Two small servo motors sit in a closed room in a robot's forearm, behind a hatch. Welding dust must stay out, so the joint under the hatch needs a seal.

1. The hatch is a flat aluminium plate, 134 by 102 mm with 14 mm corners, 3 mm thick.
2. It lies on a milled aluminium face round an opening of about 106 by 83.5 mm with 10 mm corners, whose centre lies 0.5 mm along the length and 0.25 mm across from the hatch's.
3. Four M4 screws on 120 by 64 mm, about the hatch's centre, pull it down.
4. The seal must not hang into the opening, where motors and wires pass.
5. It meets traces of grease and is reused when the hatch is opened for service.
6. 200 a year, with no tool to pay for.

Both faces are flat and the seal only has to keep dust out, so a flat gasket is enough. A cord would need a groove in the casting. NBR stands the grease, and as a soft closed-cell foam it yields to a light pull.

The sheet is 1 mm thick, to be squeezed by 0.2 mm. That is a fifth of its thickness, enough to take up small errors in the two faces. Solid NBR would need about 1 MPa for it, or 9 N per mm along the 9 mm bands. Between screws 120 mm apart, with half the hatch's width to carry it, that would bow the 3 mm plate by some 3 mm, so the middle would hardly be squeezed at all. The foam must need no more than 0.03 MPa: the bow is then 0.09 mm, and 0.11 mm of squeeze is left in the middle. Each screw is turned 0.3 of a turn past touching, and thread locker holds it there.

The outside follows the hatch. The window is 107 by 84 mm, slightly larger than the opening. As the opening is off centre, their edges are flush on two sides, and with the play of the screws a few tenths of a millimetre of foam can stand inside. The motors are 4 mm away, but the fourth need is missed: the window must grow to 109 by 86 mm, which sets the foam back 1 mm from the opening on those two sides. As drawn, the band is 13.5 mm wide at the sides, where the screws are, and 9 mm above and below, and the 4.5 mm screw holes keep 4.25 mm of rubber toward the window. The larger window takes 1 mm off each of these, and with 3.25 mm left at the holes the band still seals past them. An adhesive back keeps the foam on the hatch, so that it is not torn when the hatch is lifted. A plotter knife cuts it from sheet, which needs no die; a laser would drive acid fumes out of the PVC that such foam often contains.

The model, in CadQuery:

```python
"""Hatch gasket. The hatch's centre is at x = 672, y = -78, its place in the forearm; z runs through the thickness."""

import cadquery as cq

CLEAR = {3: 3.4, 4: 4.5, 5: 5.5, 6: 6.6, 8: 9, 10: 11, 12: 13.5, 16: 18}  # ISO 273
HATCH_AT = (672, -78)
HATCH_SCREWS = (120, 64)
HATCH_SIZE = (134, 102, 14)
GASKET_T = 1


def plate(w, h, radius):
    """A rounded plate of the gasket's thickness, centred on the hatch."""
    return (
        cq.Workplane("XY", origin=(*HATCH_AT, 0))
        .box(w, h, GASKET_T, centered=(True, True, False))
        .edges("|Z")
        .fillet(radius)
    )


result = (
    plate(*HATCH_SIZE)
    .cut(plate(107, 84, 10))
    .faces(">Z")
    .workplane(origin=(*HATCH_AT, GASKET_T))
    .rect(*HATCH_SCREWS, forConstruction=True)
    .vertices()
    .hole(CLEAR[4])
)
```
